A tipping shaft runs in two ball bearings inside a sleeve. This piece sets the distance between their inner rings.

From the rear face of the front bearing:
- The rear bearing begins at 42 mm.
- The shaft is 10 mm across, with a 0.5 mm chamfer on its end.
- Inner rings reach 13.8 mm across at the front and 12.9 mm at the rear. Outside 13.1 mm, nothing may rub on the rear bearing.
- The sleeve's bore is 20 mm, narrowing to 19 mm over the last millimetre.

The piece goes in before the shaft, which is then pushed through blind and must find its hole. A nut clamps the stack with up to 3 kN. It turns with the shaft, through 135° at most, behind a seal. Ten are needed a year.

Two jobs pull this piece in different directions. Its ends must be small, to touch only the inner rings. Its middle must be large, so that it lies centred before the shaft arrives.

So it has a 19.5 mm body with a 13 mm nose, 2.5 mm long, at each end. In the 20 mm sleeve the body can sag by 0.25 mm. The bore is 10.1 mm with 0.3 mm chamfers, and the shaft has its own of 0.5 mm, so the shaft finds the hole. The noses also keep the body clear of the sleeve's narrowing end.

The length is 42 mm, turned with both faces square to the bore.

At the smaller, rear ring the nose bears on about 40 mm². 3 kN gives 74 MPa, well within 6061, which is quick to turn and light. It stays dry and sealed in, so it needs only tumbling.

CAD program (build123d, mm):

```python
"""Bearing spacer. Its body keeps it in the middle of the sleeve until the shaft finds it; its noses bear on the inner rings."""

from build123d import *

LEAD_IN = 0.5
EDGE = 0.3
SPACER_FLOAT = 0.5
SLEEVE_RELIEF = 20
ARM_BEARING = (10, 22, 6)
ARM_BEARING_Y = 65
REAR_BEARING_Y = 113
SPACER_D, SPACER_NOSE = 13, 2.5
BEARING_SPACER_L = REAR_BEARING_Y - ARM_BEARING_Y - ARM_BEARING[2]


def half_section(*corners):
    """Half the section of a turned piece, from corners (diameter, z) or (diameter, z, chamfer)."""
    with BuildSketch() as half:
        Polygon(*[(c[0] / 2, c[1]) for c in corners], align=None)
        for d, z, size in [c for c in corners if len(c) == 3]:
            chamfer(half.vertices().sort_by_distance((d / 2, z, 0))[0], size)
    return Plane.XZ * half.sketch


bore, body, far = ARM_BEARING[0] + 0.1, SLEEVE_RELIEF - SPACER_FLOAT, BEARING_SPACER_L - SPACER_NOSE
with BuildPart() as spacer:
    revolve(half_section(
        (bore, 0, EDGE), (SPACER_D, 0), (SPACER_D, SPACER_NOSE), (body, SPACER_NOSE, LEAD_IN), (body, far, LEAD_IN), (SPACER_D, far), (SPACER_D, BEARING_SPACER_L), (bore, BEARING_SPACER_L, EDGE)), Axis.Z)

result = spacer.part
```
